A lift inside a drone station raises batteries and parcels on a tray. Your part reaches from the lift's carriage to the upright under that tray.

Take x = 0 at the tray's centre and z = 0 at the arm's axis.
- The carriage plate is aluminium, 8 mm thick. Its face is at x -183, and it covers 170 mm across and z -60 to 30.
- The upright is an aluminium tube, 40 mm square. It is centred at x -52 and starts at z 20.
- The tray's top is 300 mm above the arm's axis.

The tray carries up to 7 kg at its centre. It must meet a key-operated lock in the aircraft, so sway at the tray should stay below 0.2 mm from this part. It is indoors but not heated. We build 60 a year.

The load hangs 183 mm from the carriage plate, so the arm sees 69 N x 0.183 m = 12.6 N m at its root. A sawn length of 6061 box section, 40 x 40 x 3 mm, carries that with 12.6 N m / 5,099 mm3 = 2.5 MPa, far below what even a welded zone stands.

Stiffness is what the lock needs. The arm tilts by about 0.15 mrad, which moves the tray, 300 mm higher, by less than 0.05 mm.

The section is as wide as the upright, so their sides line up. The arm is 159 mm long and runs 8 mm past the upright's far face, which leaves a ledge for the weld there. Both ends are square cuts and there are no holes. The same alloy family on both sides lets plate, arm and upright be welded together. They are left bare, which 6061 stands indoors. Anodising them as one would need drain holes, because arm and tray close the upright at both ends.

The model, in FreeCAD:

```python
"""Lift arm."""

import FreeCAD as App
import Part
from FreeCAD import Vector

CARRIAGE_H = 28
TUBE = 40
MAST_X = -270
BED = (230, 12)
BED_SHIM = (24, 2)
BED_X = MAST_X + TUBE / 2 + BED_SHIM[1] + BED[1]
RAIL_SEAT = (15.05, 1)
LIFT_SPACER = (40, 35, 18)
LIFT_PLATE = (170, 120, 8)
PEDESTAL_X = -52
LIFT_X = BED_X - RAIL_SEAT[1] + CARRIAGE_H + LIFT_SPACER[2]

width, height, wall, start, end = TUBE, TUBE, 3, LIFT_X + LIFT_PLATE[2], PEDESTAL_X + TUBE / 2 + 8
length = end - start

outer = Part.makeBox(length, width, height, Vector(start, -width / 2, -height / 2))
bore = Part.makeBox(length + 2, width - 2 * wall, height - 2 * wall,
                    Vector(start - 1, wall - width / 2, wall - height / 2))
tube = outer.cut(bore)

result = tube
Part.show(result)
```
